The large bevel wheel of a model truck's differential also closes the differential's plastic case. Take the differential's centre as datum and measure outward along the wheel's axis.

- Pinion: 10 straight teeth, module 1, 25°, shift +0.3, at right angles, 12.3 to 17.3 mm from the wheel's axis; the wheel turns 3.4 times slower. Teeth carry 76 N.
- Case: a round end 23 mm across, from 4.9 to 6.9 mm, with two opposite notches on the x axis, 4.1 mm wide beyond 10.1 mm radius. Four 1.6 mm holes lie at (±4, ±8.5). Below the notches the case is 20 mm long.
- A loose 2 mm pin, 20 mm long, crosses the case at the centre between the notches and must not escape.
- Bearing: 8 x 12 x 3.5 mm, from 9 to 12.5 mm.
- A 4.98 mm output stem turns through the middle; its gear thrusts outward at 6.8 mm through a shim.

The housing leaves 18.4 mm radius. We build 40,000 a year, without gear-cutting machines.

Thirty-four teeth follow from the ratio. With 76 N on a tooth and no gear cutting, die-cast zinc gives strong teeth straight from the mould, and the casting can also do the cover's other jobs.

A recess 23.04 mm across and 2 mm deep drops over the case's round end and centres the wheel, so the screws only clamp. Four countersunk holes take them from the back, where the heads lie flush beside the bearing.

Two lugs, 4 mm wide and 1.6 mm thick, pass through the case's notches. They carry the torque into the case and stand some 0.4 mm outside the ends of the loose pin, so it needs no clip.

The web behind the recess is 1.7 mm thick, and the shim runs on its flat inner face. The output stem passes through a 5.1 mm hole with play. Only the bearing's seat is turned after casting, to 8.004 mm, because it sets how true the wheel runs.

The part in build123d (millimetres):

```python
"""Crown wheel."""

from copy import deepcopy
from math import acos, atan2, cos, hypot, pi, radians, sin, tan
from build123d import *

DRAFT = 1
BEVEL_MODULE, PINION_TEETH, CROWN_TEETH = 1, 10, 34
DIFF_BEARING, DIFF_BEARING_Y = (8, 12, 3.5), 9  # MR128
DIFF_INSIDE, DIFF_BACK, CROSS_PIN = 6.9, 8.6, 20
DIFF_PILOT = 23
DIFF_FLANGE = 2
DIFF_LUG = 2
DIFF_SCREWS = [(sx * 4, sy * 8.5) for sx in (1, -1) for sy in (1, -1)]


def outline(*corners):
    """A face through corners (x, y) or (x, y, radius)."""
    straight = lambda a, b, c: abs((b[0] - a[0]) * (c[1] - b[1]) - (b[1] - a[1]) * (c[0] - b[0])) < 1e-9
    corners = [c for k, c in enumerate(corners) if not straight(corners[k - 1], c, corners[(k + 1) % len(corners)])]
    points, runs = [Vector(c[0], c[1]) for c in corners], []
    for k, corner in enumerate(corners):
        p, r = points[k], corner[2] if len(corner) > 2 else 0
        a, b = (points[k - 1] - p).normalized(), (points[(k + 1) % len(points)] - p).normalized()
        half = radians(a.get_angle(b)) / 2
        runs.append([p + a * r / tan(half), p + (a + b).normalized() * (r / sin(half) - r), p + b * r / tan(half)] if r else [p])
    edges = [Edge.make_three_point_arc(*run) for run in runs if len(run) == 3]
    edges += [Edge.make_line(a[-1], b[0]) for a, b in zip(runs, runs[1:] + runs[:1]) if (a[-1] - b[0]).length > 1e-6]
    return Face(Wire.combine(edges)[0])


def oblong(x0, x1, y0, y1, r=0):
    return outline((x0, y0, r), (x1, y0, r), (x1, y1, r), (x0, y1, r))


def prism(face, start, end, axis="z", draft=DRAFT):
    """A sketch extruded along an axis, narrowing from start by the draft. The sketch's x and y are (x, y) along z, (y, z) along x and (x, z) along y."""
    plane, sign = {"z": (Plane.XY, 1), "x": (Plane.YZ, 1), "y": (Plane.XZ, -1)}[axis]
    base, way = plane.offset(sign * start), plane.z_dir * sign * (1 if end > start else -1)
    solid = extrude(base * face, abs(end - start), dir=way, mode=Mode.PRIVATE).solid()
    if not draft:
        return solid
    sides = [f for f in solid.faces() if abs(f.normal_at().dot(way)) < 0.01]
    return solid.draft(sides, Plane(base.origin, z_dir=way), draft)


def rod(d, a, b, draft=0):
    """A round boss or hole from a to b, d across at a."""
    a, b = Vector(*a), Vector(*b)
    plane, length = Plane(a, z_dir=b - a), (b - a).length
    return Solid.make_cone(d / 2, d / 2 - length * tan(radians(draft)), length, plane) if draft else Solid.make_cylinder(d / 2, length, plane)


def post(d, at, start, end, draft=0):
    return rod(d, (*at, start), (*at, end), draft)


def turned(*profile):
    """A profile of (radius, z) or (radius, z, corner radius) revolved about z."""
    return revolve(Plane.XZ * outline(*profile), Axis.Z, mode=Mode.PRIVATE).solid()


def solids(items):
    return [s for item in items for s in (solids(item) if isinstance(item, (list, tuple)) else item.solids())]


def around(items, count, start=0):
    """A circular pattern about z."""
    return [deepcopy(one).rotate(Axis.Z, start + 360 * k / count) for k in range(count) for one in solids(items)]


def join(*items):
    add(solids(items))


def cut(*items):
    add(solids(items), mode=Mode.SUBTRACT)


def flank(module, pitch_r, root_r, tip_r, angle, thickness):
    """Root, start, middle and tip of an involute flank as (radius, half angle of the tooth)."""
    base = pitch_r * cos(radians(angle))
    involute = lambda r: tan(acos(base / r)) - acos(base / r)
    half = lambda r: thickness / 2 / pitch_r + involute(pitch_r) - involute(r)
    start = max(root_r, base + 0.05 * module)
    return [(root_r, half(start) * start / root_r), *[(r, half(r)) for r in (start, (start + tip_r) / 2, tip_r)]]


def bevel_teeth(module, teeth, mate, blank, shift=0.0, depth=0.9, backlash=0.12):
    """Straight bevel teeth of 25 degrees within a blank; the cones meet at the origin and the gear lies toward +z."""
    cone, reach = atan2(teeth, mate), module * hypot(teeth, mate) / 2
    r = reach * tan(cone)
    root, *side = flank(module, r, r - (depth + 0.45 - shift) * module, r + (depth + shift) * module, 25, module * (pi / 2 + 2 * shift * tan(radians(25))) - backlash)
    back = Plane((reach * sin(cone), 0, reach * cos(cone)), x_dir=(cos(cone), 0, -sin(cone)), z_dir=(sin(cone), 0, cos(cone)))

    toe, heel = 0.35, 1.5  # the teeth run past the blank at both ends

    def section(size):
        at = lambda p, s: back.from_local_coords((p[0] * cos(p[1]) - r, s * p[0] * sin(p[1]))) * size
        chain = [at(side[0], 1), *([at(root, 1), at(root, -1)] if side[0][0] > root[0] else []), at(side[0], -1)]
        edges = [Edge.make_three_point_arc(*[at(p, s) for p in side]) for s in (1, -1)] + [Edge.make_line(at(side[2], 1), at(side[2], -1))]
        return Face(Wire.combine(edges + [Edge.make_line(a, b) for a, b in zip(chain, chain[1:])])[0])

    tooth = loft([section(toe), section(heel)], ruled=True, mode=Mode.PRIVATE).solid()
    root_angle = cone - atan2((depth + 0.25 - shift) * module, reach)
    core = turned((0, 0), (2 * reach * sin(root_angle), 2 * reach * cos(root_angle)), (0, 2 * reach))
    return core.fuse(*around([tooth], teeth)) & blank


BOTH = (1, -1)


def differential_hub(root, seat):
    """The seat of a bearing, with its shoulder and a lead-in."""
    r, end = seat / 2, DIFF_BEARING_Y + DIFF_BEARING[2]
    return turned((0, root), (r + 0.6, root), (r + 0.6, DIFF_BEARING_Y), (r, DIFF_BEARING_Y), (r, end - 0.9), (r - 0.3, end), (0, end))


CROWN_SEAT = DIFF_BEARING[0] + 0.004  # the middle of k5

rim, pilot, mouth = BEVEL_MODULE * CROWN_TEETH / 2 + 0.3, DIFF_PILOT / 2 + 0.02, DIFF_INSIDE - DIFF_FLANGE
with BuildPart() as crown:
    blank = turned((0, DIFF_INSIDE), (pilot, DIFF_INSIDE), (pilot + 0.02, mouth), (pilot + 0.65, mouth - 0.6), (12.6, 1), (rim - 0.2, 1), (rim, DIFF_BACK), (0, DIFF_BACK))  # its recess centres the case
    join(bevel_teeth(BEVEL_MODULE, CROWN_TEETH, PINION_TEETH, blank, shift=-0.3), differential_hub(DIFF_BACK, CROWN_SEAT))
    join([prism(oblong(s * (CROSS_PIN / 2 + 0.2), s * (CROSS_PIN / 2 + 1.8), -DIFF_LUG, DIFF_LUG), DIFF_INSIDE, -1.3, draft=1.5) for s in BOTH])  # these key the case and shut the cross pin in
    cut(post(5.1, (0, 0), DIFF_INSIDE, 15, -0.7), [Pos(x, y, DIFF_BACK) * turned((0, 0), (2.1, 0), (1.1, -1), (1.1, -2), (0, -2)) for x, y in DIFF_SCREWS])

result = crown.part
```
